Five push buttons on a robot's base release its brakes in an emergency. They sit behind a steel panel, and dust must not get in past them.

Measured from the centre of the row:
- The buttons stand at x -36, -18, 0, 18 and 36, y 0, behind 13 mm holes in the panel.
- A guard plate, 104 x 48 with corners of radius 10, covers the row and has 14 mm holes over the buttons.
- Six M3 screws hold the guard, at x -36, 0 and 36 and y ±18.
- The seal lies between panel and guard. A fingertip must be able to work each button through it.
- 200 a year, for a dusty hall at 5 to 40 °C.

Sealing each button separately would take five seals. One sheet that runs unbroken across all five holes does it in one piece, and the finger presses through the rubber.

It is EPDM, 1 mm thick: thin enough to give way within a 13 mm hole, and thick enough to seal when the guard squeezes it to about 0.8. Knife-cutting from sheet suits a flat piece with six holes.

The outline is the guard's own, 104 x 48 with corners of radius 10, so the whole edge is clamped. The only openings are 3.4 mm holes for the M3 screws. Between a screw hole and the nearest guard hole there are 9 mm of clamped rubber, so pressing a button doesn't pull the sheet loose.

The model, in CadQuery:

```python
"""Button membrane."""

import cadquery as cq

CLEAR = {3: 3.4, 4: 4.5, 5: 5.5, 6: 6.6, 8: 9, 10: 11, 12: 13.5, 16: 17.5, 24: 26}

COVER_GASKET = 1
GUARD_SCREWS = [(x, y) for x in (-36, 0, 36) for y in (-18, 18)]

plate = (
    cq.Workplane("XY")
    .box(104, 48, COVER_GASKET, centered=(True, True, False))
    .edges("|Z")
    .fillet(10)
)
holes = cq.Workplane("XY").pushPoints(GUARD_SCREWS).circle(CLEAR[3] / 2).extrude(COVER_GASKET)

result = plate.cut(holes)
```
